This spinning body of a hand-flown toy houses the drive and adds lift. Heights are from the toy's floor, angles from the charge socket.

- Motor 8.5 x 20 mm: face z 26, 7.6 mm off-axis at 67.5°
- Cell 7.5 x 21 x 16 mm opposite: centre 6.8 mm off-axis, top z 24.3
- Bush body 3 x 1.6 mm on the axis, flange seat z 26; 2 mm spindle through it
- Board top z 7.6; lid 30 mm across enters at z 5.4; its three M1.4-size screws at radius 12.6 mm, 30.5°, 104.5° and 247.5°
- Upper guard meets it at radius 45 mm, z 29.5; four such screws at radius 43 mm, from 67.5°
- Clockwise propeller, 77 mm, above z 27.5; its gear, 12.2 mm across, from z 27
- Lamp strip 22 x 4 mm, radius 29 mm, 22.5°
- Switch at 135°, charge lamp at 330°
- Turns anticlockwise at 2,900 rpm, balanced
- 20 N sideways catch; keeps out 10 mm fingertips
- Metallic blue; 200,000 yearly

One injection moulding in ABS, which takes the metallic coat, combines pod, vanes and rim, so these need no aligning later. Eight vanes, pitched 33° at the root and 26° at the tip, do not overlap in plan: at 21 mm radius they are 9.4 mm wide and spaced 16.5 mm. The mould can therefore part along their edges. Two guard rings of 1.1 mm section leave gaps of at most 8.4 mm.

A caught rim bends the vane roots, so a band circles the pod and a 1.2 mm web stands under each neck.

Inside, an 8.4 mm collar grips the motor. A flat cheek takes the cell's outward pull, 5.5 g x 6.8 mm at 2,900 rpm = 3.4 N. Vents in the roof cool the motor. The lamp strip gets a flat seat on its vane, and a fin inside the rim, opposite the lamps and the socket, brings the balance back to the axis.

The model, in FreeCAD:

```python
"""Vane shell."""

import FreeCAD as App
import Part
from FreeCAD import Vector
from math import cos, radians, sin, tan

WALL = 0.9
DRAFT, DEEP_DRAFT, RIB_DRAFT = 0.8, 1.2, 0.6  # the second for the pod's outside and the balancing fin
LEAD_IN = 0.3
PRESS = 0.1  # a moulded seat holds 0.05 either way, so it is this much under what it grips
BUSH_PRESS = 0.05  # a bush bears on its whole bore, and is shut in between its flange's seat and a washer
CAGE_R = 45
SEAM_Z = 29.5
RIBS = 8  # vanes and rim slots
RIB_AT = 22.5  # the first vane, which carries the lamps
RIM_OUTSIDE = [(CAGE_R, SEAM_Z), (44.7, 25.5), (43.6, 21.9), (41.8, 20)]  # r, z
RIM_INSIDE = [(41.3, 20.9), (42.85, 22.35), (43.8, 25.6), (44, SEAM_Z)]
RIM_LIP_R = 41
SLOT_Z, SLOT_H, SLOT_ANGLE = 26.3, 0.9, 30
GUARD_RINGS = [(24, 15.4), (33.3, 17.3)]  # r, z
WIRE_D = 1.1  # the round section of the rings
VANE = [(14, 13.9, 9.6, 33), (21, 15, 9.4, 32), (27, 16, 8.4, 31), (34, 17.6, 6.6, 29), (44.5, 22.5, 3.4, 26)]  # radius, height of the trailing edge, width in plan, pitch
VANE_EDGE_Y = -2  # the trailing edge runs beside the radius
VANE_CAMBER, VANE_T, VANE_LAND = 0.04, 1, 0.9
NECK_R, NECK_W = 20, 5
BUTTRESS_Y, BUTTRESS_T, BUTTRESS = 0.5, 1.2, [(15.7, 7.5), (16.6, 7.5), (17.4, 11.5), (24, 15.2), (24, 17.3), (15.7, 16.1)]  # the web under each vane's neck: r, z
RIM_PAD_W, RIM_PAD_H, RIM_PAD_T = 4, 5, 0.3  # outside each screw boss
TRIM_AT, TRIM_ANGLE, TRIM_R, TRIM_W, TRIM_Z, TRIM_H = 191, 36, 41.7, 1.3, 20.7, 4.3  # a fin that brings the centre of mass of the cage, with all that it carries, onto the spindle
RIM_SCREWS, RIM_SCREW_R, RIM_SCREW_AT, RIM_SEAT_Z = 4, 43, RIB_AT + 45, 31.6
SCREW_L = 6
PILOT_D = 1.1
BOSS_D = 3.1
POD_R, POD_TOP, POD_WAIST_Z, POD_MOUTH_Z = 16.2, 26, 14, 5.4
POD_BORE_R = 15.1  # at the mouth
ROOF_T = 1
ROOF_Z = POD_TOP - ROOF_T
BAND_T, BAND_H = 0.5, 1.6  # the band at the vanes' roots
MOTOR_AT = 67.5  # what lies in the pod is laid out along this line, with the cell opposite the motor
POD_SCREW_R, POD_SCREWS_AT = 12.6, [MOTOR_AT + a for a in (-37, 37, 180)]
ROOF_BEAD_R, ROOF_BEAD_W, ROOF_BEAD_H, ROOF_BEAD_ANGLE = 7.4, 0.9, 0.5, 190
ROOF_PAD_D, ROOF_PAD_H, ROOF_PADS_AT = 3.6, 0.25, [MOTOR_AT + a for a in (-125, -80, 80, 125)]
TUBE_D, TUBE_Z = 4.6, 9
WIRE_SLOT_AT, WIRE_SLOT_W, WIRE_SLOT_Z = RIB_AT - 3, 2.2, 18
LID_SEAT_Z = 5.9
PORT_W = 9.8
SOCKET_AT, SWITCH_AT = 0, 135
PILOT_LAMP_AT, PILOT_LAMP_W = -30, 2  # the window of the charge lamp
BUSH_D = 3
BUSH_L = 1.6
MODULE = 0.4
GEAR_TEETH = 29
PINION_TEETH = 9
FREE_BORE = 2.4
CENTRES = MODULE * (GEAR_TEETH + PINION_TEETH) / 2
MOTOR_D = 8.5
COLLAR_L, LIP_R, LIP_ANGLE = 4, 3.2, 220
VENT_R, VENT_W, VENTS = 6.2, 1.5, [(-115, 20), (-47, 36), (11, 36), (95, 20)]  # round the motor: start and sweep of each slot's middle line
CELL_T = 7.5
CELL_H = 16
CELL_SWELL = 0.75
CELL_OFF = TUBE_D / 2 + CELL_SWELL + CELL_T / 2
CHEEK_W, CHEEK_Z = 12, 10.5
PAD_T = 1
PAD_SQUEEZE = 0.3
CELL_TOP = ROOF_Z - PAD_T + PAD_SQUEEZE
BOARD_TOP = CELL_TOP - CELL_H - PAD_T + PAD_SQUEEZE
STRIP_L = 22
STRIP_W = 4
STRIP_MIDDLE, STRIP_RISE, STRIP_PITCH = Vector(29, 0.3, 19.45), 12.5, 32
SOCKET_H = 2.5
SWITCH_SIZE = (2.6, 6.7, 1.4)
SLOPE, DEEP_SLOPE, RIB_SLOPE = (tan(radians(a)) for a in (DRAFT, DEEP_DRAFT, RIB_DRAFT))
AXIS = (Vector(0, 0, 0), Vector(0, 0, 1))  # the spindle


def polar(r, angle, z=0):
    return Vector(r * cos(radians(angle)), r * sin(radians(angle)), z)


def place(shape, r, angle):
    """A shape moved out along x, then turned about the spindle."""
    return shape.translated(Vector(r, 0, 0)).rotated(*AXIS, angle)


def around(shape, count, start):
    """Even copies of a shape about the spindle."""
    return [shape.rotated(*AXIS, start + k * 360 / count) for k in range(count)]


def profile(*points):
    """A closed outline of (r, z) corners, to be revolved about z."""
    corners = [Vector(r, 0, z) for r, z in points]
    return Part.Face(Part.makePolygon(corners + corners[:1]))


def spin(face, seam):
    """A face in the XZ plane revolved about z, with its seam at an angle where other features cover it."""
    return face.revolve(*AXIS, 360).rotated(*AXIS, seam)


def outline(corners, inset=0):
    """A closed wire in the XY plane through anticlockwise corners (x, y) or (x, y, radius), drawn in by an inset."""
    points = [Vector(corner[0], corner[1], 0) for corner in corners]
    pieces = []
    for i, corner in enumerate(corners):
        p = points[i]
        before = (p - points[i - 1]).normalize()
        after = (points[(i + 1) % len(points)] - p).normalize()
        inward = Vector(-before.y - after.y, before.x + after.x, 0)
        p = p + inward * (inset / (1 + before.dot(after)))
        if len(corner) == 3:
            half_turn = before.getAngle(after) / 2
            radius = corner[2] - inset if before.cross(after).z > 0 else corner[2] + inset
            reach = radius * tan(half_turn)
            middle = p + (after - before).normalize() * (radius / cos(half_turn) - radius)
            pieces.append([p - before * reach, middle, p + after * reach])
        else:
            pieces.append([p])
    edges = []
    for piece, following in zip(pieces, pieces[1:] + pieces[:1]):
        if len(piece) == 3:
            edges.append(Part.Arc(*piece).toShape())
        edges.append(Part.LineSegment(piece[-1], following[0]).toShape())
    return Part.Wire(edges)


def rectangle(length, width, *radius):
    """The corners of a rectangle about the origin."""
    return [(kx * length / 2, ky * width / 2, *radius) for kx, ky in ((-1, -1), (1, -1), (1, 1), (-1, 1))]


def tapered(corners, z0, z1, taper):
    """A solid on an outline at z0 that narrows toward z1."""
    inset = abs(z1 - z0) * tan(radians(taper))
    wires = [outline(corners).translated(Vector(0, 0, z0)), outline(corners, inset).translated(Vector(0, 0, z1))]
    return Part.makeLoft(wires, True, True)


def slot_arc(r, start, sweep_angle, width, z):
    """The wire of a curved slot with round ends, about the z axis."""
    end, middle, half = start + sweep_angle, start + sweep_angle / 2, width / 2
    first_tip = polar(r, start, z) - polar(half, start + 90)
    last_tip = polar(r, end, z) + polar(half, end + 90)
    arcs = [
        (polar(r + half, start, z), polar(r + half, middle, z), polar(r + half, end, z)),
        (polar(r + half, end, z), last_tip, polar(r - half, end, z)),
        (polar(r - half, end, z), polar(r - half, middle, z), polar(r - half, start, z)),
        (polar(r - half, start, z), first_tip, polar(r + half, start, z)),
    ]
    return Part.Wire([Part.Arc(*points).toShape() for points in arcs])


def round_at(r, angle, d0, z0, d1, z1):
    """A drafted round boss or hole at a point in plan."""
    return place(Part.makeCone(d0 / 2, d1 / 2, z1 - z0, Vector(0, 0, z0)), r, angle)


def camber_line(x, y, z, width, pitch, camber):
    """A blade's middle line at radius x from its low edge (y, z), as a function of the share of its width and a lift."""
    rise = width * tan(radians(pitch))
    return lambda s, lift=0: Vector(x, y + s * width, z + s * rise + 4 * camber * width * s * (1 - s) + lift)


def vane_lines():
    return [(camber_line(x, VANE_EDGE_Y, z, w, pitch, VANE_CAMBER), w) for x, z, w, pitch in VANE]


def foil(line, thick, land):
    """A cambered section with a blunt land at both edges."""
    top, under = ([line(0, k * land / 2), line(0.5, k * thick / 2), line(1, k * land / 2)] for k in (1, -1))
    return Part.Wire([
        Part.Arc(*top).toShape(),
        Part.LineSegment(top[2], under[2]).toShape(),
        Part.Arc(*under[::-1]).toShape(),
        Part.LineSegment(under[0], top[0]).toShape(),
    ])


def under_foil(lines, margin, lift, floor):
    """The room under a vane's or blade's middle surface, a margin wider than it, with flanks that spread down to a floor."""
    wires = []
    for line, width in lines:
        low, high = line(-margin / width, lift), line(1 + margin / width, lift)
        feet = [Vector(p.x, p.y + k * 0.08 * (p.z - floor), floor) for p, k in ((high, 1), (low, -1))]
        corners = [high, *feet, low]
        edges = [Part.Arc(low, line(0.5, lift), high).toShape()]
        edges += [Part.LineSegment(a, b).toShape() for a, b in zip(corners, corners[1:])]
        wires.append(Part.Wire(edges))
    return Part.makeLoft(wires, True, False, False, 8)


def neck_notch(margin=0, draft=0):
    """What is left out of a vane's leading edge beside the pod."""
    edge = VANE_EDGE_Y + NECK_W + margin
    corners = [(10, edge), (NECK_R - margin, edge, 0.8), (NECK_R - margin, 5.8, 0.8), (NECK_R + 2.5 - margin, 8.5), (NECK_R + 2.5 - margin, 14), (10, 14)]
    return tapered(corners, 23, 8, draft)


def rim_middle():
    """Points in the middle of the lower rim's wall, from its lip up to the seam."""
    return [((a[0] + b[0]) / 2, (a[1] + b[1]) / 2) for a, b in zip(RIM_OUTSIDE[::-1], RIM_INSIDE)]


def pod_bore(z):
    return POD_BORE_R - (z - POD_MOUTH_Z) * SLOPE


def rim_slots(reach):
    """The two slots in the rim on either side of +x, which one slide forms."""
    near, far = (CAGE_R * sin(radians(180 / RIBS + k * SLOT_ANGLE / 2)) for k in (-1, 1))
    slot = tapered(rectangle(far - near, SLOT_H), 32, reach, -DRAFT).rotated(Vector(0, 0, 0), Vector(1, 1, 1), 120)
    core = Part.makeCylinder(RIM_SCREW_R, SEAM_Z)
    return [slot.translated(Vector(0, k * (near + far) / 2, SLOT_Z)).cut(core) for k in (-1, 1)]


def wire_slot():
    """The way of the lamp wires into the pod, open at the roof."""
    return place(tapered(rectangle(2.4, WIRE_SLOT_W), WIRE_SLOT_Z, POD_TOP + 1, -2), POD_R - 0.7, WIRE_SLOT_AT)


def bush_seat(depth=BUSH_L + 0.1, lead_in=0.2):
    """The room of a round seat with its lead-in, entered at the top of the roof."""
    r = (BUSH_D - BUSH_PRESS) / 2
    return profile((0, POD_TOP), (r + lead_in, POD_TOP), (r, POD_TOP - lead_in), (r, POD_TOP - depth), (0, POD_TOP - depth)).revolve(*AXIS, 360)


def arc_rib(angle, *points):
    """A rib of an (r, z) section that runs through an angle, even about +x."""
    return profile(*points).revolve(*AXIS, angle).rotated(*AXIS, -angle / 2)


def cheek(face_x, way):
    """A flat wall under the roof for one face of the cell, with a lead-in at its free edge. Its back lies toward way."""
    lean = (ROOF_Z - CHEEK_Z) * RIB_SLOPE
    corners = [(0, ROOF_Z), (lean, CHEEK_Z + 1), (lean + LEAD_IN, CHEEK_Z), (lean + WALL, CHEEK_Z), (2 * lean + WALL, ROOF_Z)]
    section = profile(*[(face_x + way * x, z) for x, z in corners])
    wall = section.translated(Vector(0, -CHEEK_W, 0)).extrude(Vector(0, 2 * CHEEK_W, 0))
    return wall.common(tapered(rectangle(4, CHEEK_W), ROOF_Z, CHEEK_Z, DRAFT).translated(Vector(face_x, 0, 0)))


def motor_vents():
    """Curved slots in the roof, round the motor's collar."""
    return [Part.Face(slot_arc(VENT_R, start, sweep_angle, VENT_W, ROOF_Z - 0.5)).extrude(Vector(0, 0, ROOF_T + 1)) for start, sweep_angle in VENTS]


def vane():
    """One vane along +x, with the gussets that tie it to the pod's band, the guard rings and the rim."""
    beneath, half = under_foil(vane_lines(), 0.35, 0.2, 10), WIRE_D / 2 + 0.03
    ribs = [arc_rib(90, (r - half, z - 0.2), (r + half, z - 0.2), (r + half + 9 * SLOPE, z + 9), (r - half - 9 * SLOPE, z + 9)) for r, z in GUARD_RINGS]
    ribs.append(arc_rib(90, (RIM_LIP_R - 0.1, 20.3), (CAGE_R, 20.3), (CAGE_R, 27), (RIM_LIP_R - 0.4, 27)))
    foot = POD_WAIST_Z - BAND_H / 4
    ribs.append(arc_rib(90, (POD_R - 1, foot), (POD_R + BAND_T + 0.05, foot), (POD_R + BAND_T + 0.05 + 9 * SLOPE, foot + 9), (POD_R - 1, foot + 9)))
    notch = neck_notch(0.3, DRAFT)
    gussets = [rib.common(beneath).cut(notch) for rib in ribs]
    part = Part.makeLoft([foil(line, VANE_T, VANE_LAND) for line, _ in vane_lines()], True, False, False, 8)
    part = part.cut(neck_notch()).fuse(gussets)
    return part.common(arc_rib(90, (POD_R - 0.6, 10), (RIM_LIP_R, 10), *rim_middle(), (POD_R - 0.6, SEAM_Z)))


def buttress():
    """The web under the neck of the vane along +x."""
    web = profile(*BUTTRESS).translated(Vector(0, -3, 0)).extrude(Vector(0, 6, 0))
    low, half = BUTTRESS[0][1], BUTTRESS_T / 2
    narrow = half - 10 * RIB_SLOPE
    corners = [Vector(0, BUTTRESS_Y + y, z) for y, z in ((-narrow, low), (narrow, low), (half, low + 10), (-half, low + 10))]
    return web.common(Part.Face(Part.makePolygon(corners + corners[:1])).extrude(Vector(CAGE_R, 0, 0)))


def make_vane_shell():
    # Pod, with a band round its waist
    band_low, band_top = POD_WAIST_Z - BAND_H / 2, POD_WAIST_Z + BAND_H / 2
    outside = outline([(0, POD_MOUTH_Z), (POD_R - (band_low - POD_MOUTH_Z) * DEEP_SLOPE, POD_MOUTH_Z),
                       (POD_R, band_low), (POD_R + BAND_T, band_low + LEAD_IN), (POD_R + BAND_T, band_top - LEAD_IN), (POD_R, band_top),
                       (POD_R - (POD_TOP - band_top) * DEEP_SLOPE, POD_TOP, 0.8), (0, POD_TOP)])
    inside = outline([(0, POD_MOUTH_Z), (POD_BORE_R + LEAD_IN, POD_MOUTH_Z), (pod_bore(POD_MOUTH_Z + LEAD_IN), POD_MOUTH_Z + LEAD_IN),
                      (pod_bore(ROOF_Z), ROOF_Z, 0.3), (0, ROOF_Z)])
    outside, inside = (Part.Face(wire.rotated(Vector(0, 0, 0), Vector(1, 0, 0), 90)) for wire in (outside, inside))
    shell = spin(outside, RIB_AT).cut(spin(inside, WIRE_SLOT_AT - 2))
    # On the roof: a bead round the gear, round pads, and the lip that the motor's face stops against
    inner, outer = ROOF_BEAD_R - ROOF_BEAD_W / 2, ROOF_BEAD_R + ROOF_BEAD_W / 2
    bead = arc_rib(ROOF_BEAD_ANGLE, (inner, POD_TOP), (outer, POD_TOP), (outer - 0.15, POD_TOP + ROOF_BEAD_H), (inner + 0.15, POD_TOP + ROOF_BEAD_H))
    shell = shell.fuse(bead.rotated(*AXIS, MOTOR_AT + 180))
    shell = shell.fuse([round_at(POD_SCREW_R, a, ROOF_PAD_D, POD_TOP, ROOF_PAD_D - 0.2, POD_TOP + ROOF_PAD_H) for a in ROOF_PADS_AT + POD_SCREWS_AT])
    collar_z, collar_r = POD_TOP - COLLAR_L, MOTOR_D / 2 + WALL
    lip = arc_rib(LIP_ANGLE, (LIP_R, POD_TOP), (collar_r + 0.1, POD_TOP), (collar_r - 0.2, POD_TOP + WALL), (LIP_R + 0.1, POD_TOP + WALL))
    shell = shell.fuse(place(lip, CENTRES, MOTOR_AT))
    # Under the roof: the tube that keeps cell and wires off the spindle, the motor's collar and its web, and screw bosses tied to the wall
    shell = shell.fuse(round_at(0, 0, TUBE_D, TUBE_Z, TUBE_D + 2 * (ROOF_Z - TUBE_Z) * RIB_SLOPE, ROOF_Z))
    shell = shell.fuse(round_at(-CENTRES, MOTOR_AT + 180, 2 * collar_r, collar_z, 2 * collar_r + 0.1, ROOF_Z))
    shell = shell.fuse(place(tapered(rectangle(2, 3.4), ROOF_Z, collar_z, DRAFT), TUBE_D / 2, MOTOR_AT))
    shell = shell.fuse([round_at(POD_SCREW_R, a, BOSS_D, BOARD_TOP, BOSS_D + 2 * (ROOF_Z - BOARD_TOP) * RIB_SLOPE, ROOF_Z) for a in POD_SCREWS_AT])
    tie = tapered(rectangle(2.2, 1.6), ROOF_Z, BOARD_TOP, RIB_DRAFT)
    shell = shell.fuse([place(tie, POD_BORE_R - 0.8, a) for a in POD_SCREWS_AT])
    # The cell lies on the outer cheek, where the spin presses it, and has room to swell toward the inner one, which screens it from the motor
    cheeks = [cheek(-CELL_OFF - CELL_T / 2, -1), cheek(-TUBE_D / 2 - 0.05, 1)]
    shell = shell.fuse([wall.rotated(*AXIS, MOTOR_AT) for wall in cheeks])
    # The motor's nose is pressed into the collar. The downwash enters by the vents, runs down the bare can and leaves by the lid and the notches in the wall
    seat_d = MOTOR_D - PRESS
    shell = shell.cut(round_at(CENTRES, MOTOR_AT, seat_d + 2 * COLLAR_L * RIB_SLOPE, collar_z, seat_d, POD_TOP))
    shell = shell.cut(round_at(CENTRES, MOTOR_AT, seat_d + 2 * LEAD_IN, collar_z, seat_d, collar_z + LEAD_IN))
    shell = shell.cut([place(vent, CENTRES, MOTOR_AT) for vent in motor_vents()])
    # Seats and holes
    shell = shell.cut(bush_seat())
    mouth = FREE_BORE / 2 + (ROOF_Z - 1 - TUBE_Z) * SLOPE
    bore = profile((0, TUBE_Z), (mouth + 0.2, TUBE_Z), (mouth, TUBE_Z + LEAD_IN), (FREE_BORE / 2, ROOF_Z - 1), (FREE_BORE / 2, POD_TOP), (0, POD_TOP))
    shell = shell.cut(bore.revolve(*AXIS, 360))
    pilot_end = LID_SEAT_Z + SCREW_L + 1
    for a in POD_SCREWS_AT:
        shell = shell.cut(round_at(POD_SCREW_R, a, PILOT_D + 0.07, BOARD_TOP, PILOT_D - 0.07, pilot_end))
        shell = shell.cut(round_at(POD_SCREW_R, a, 1.5, pilot_end + 1.5, 1.8, POD_TOP + ROOF_PAD_H))
    shell = shell.cut(wire_slot())
    # Notches for the socket, the switch and the charge lamp
    for angle, width, height in ((SOCKET_AT, PORT_W, SOCKET_H), (SWITCH_AT, PORT_W, SWITCH_SIZE[2]), (PILOT_LAMP_AT, PILOT_LAMP_W, 1)):
        notch = tapered(rectangle(4, width + 0.1), POD_MOUTH_Z, BOARD_TOP + height + 0.3, DRAFT)
        shell = shell.cut(place(notch, POD_R - 0.7, angle))
    # Rim
    outside, inside = ([Vector(r, 0, z) for r, z in points] for points in (RIM_OUTSIDE, RIM_INSIDE))
    outer_curve, inner_curve = Part.BSplineCurve(), Part.BSplineCurve()
    outer_curve.interpolate(outside)
    inner_curve.interpolate(inside)
    lip = [outside[-1], Vector(RIM_LIP_R, 0, outside[-1].z), Vector(RIM_LIP_R, 0, inside[0].z), inside[0]]
    edges = [outer_curve.toShape()]
    edges += [Part.LineSegment(a, b).toShape() for a, b in zip(lip, lip[1:])]
    edges += [inner_curve.toShape(), Part.LineSegment(inside[-1], outside[0]).toShape()]
    shell = shell.fuse(spin(Part.Face(Part.Wire(edges)), RIM_SCREW_AT))
    # Slots in the rim
    shell = shell.cut([copy for slot in rim_slots(CAGE_R + 1) for copy in around(slot, RIBS // 2, RIB_AT)])
    # Screw bosses in the rim
    inside_rim = arc_rib(30, (RIM_LIP_R - 1, 20.6), *[(r, max(z, 20.6)) for r, z in rim_middle()], (RIM_LIP_R - 1, SEAM_Z))
    boss = round_at(RIM_SCREW_R, 0, BOSS_D + 0.2, 20, BOSS_D - 0.1, SEAM_Z + 1).common(inside_rim)
    shell = shell.fuse(around(boss, RIM_SCREWS, RIM_SCREW_AT))
    pilot = round_at(RIM_SCREW_R, 0, PILOT_D - 0.07, RIM_SEAT_Z - SCREW_L - 0.6, PILOT_D + 0.07, SEAM_Z)
    shell = shell.cut(around(pilot, RIM_SCREWS, RIM_SCREW_AT))
    # Pads outside the bosses
    pad = tapered(rectangle(1.2, RIM_PAD_W, 0.4), SEAM_Z, SEAM_Z - RIM_PAD_H, 3)
    shell = shell.fuse(around(pad.translated(Vector(CAGE_R + RIM_PAD_T - 0.6, 0, 0)), RIM_SCREWS, RIM_SCREW_AT))
    # Balancing fin on the rim's lip
    fin = [slot_arc(TRIM_R, TRIM_AT - TRIM_ANGLE / 2, TRIM_ANGLE, TRIM_W - 2 * h * DEEP_SLOPE, TRIM_Z + h) for h in (0, TRIM_H)]
    shell = shell.fuse(Part.makeLoft(fin, True, True))
    # Guard rings and vanes
    shell = shell.fuse([Part.makeTorus(r, WIRE_D / 2, Vector(0, 0, z)) for r, z in GUARD_RINGS])
    shell = shell.fuse(around(vane(), RIBS, RIB_AT))
    shell = shell.fuse(around(buttress(), RIBS, RIB_AT))
    # Flat seat of the lamp strip
    width = STRIP_W - 0.4
    seat = Part.makePlane(STRIP_L, width, Vector(-STRIP_L / 2, -width / 2, 0))
    seat = seat.rotated(Vector(0, 0, 0), Vector(1, 0, 0), STRIP_PITCH).rotated(Vector(0, 0, 0), Vector(0, 1, 0), -STRIP_RISE)
    seat = seat.translated(STRIP_MIDDLE).extrude(Vector(0, 0, -3))
    seat = seat.cut(under_foil(vane_lines(), 1, -0.15, 9))
    return shell.fuse(seat.rotated(*AXIS, RIB_AT)).removeSplitter()


result = make_vane_shell()
Part.show(result)
```
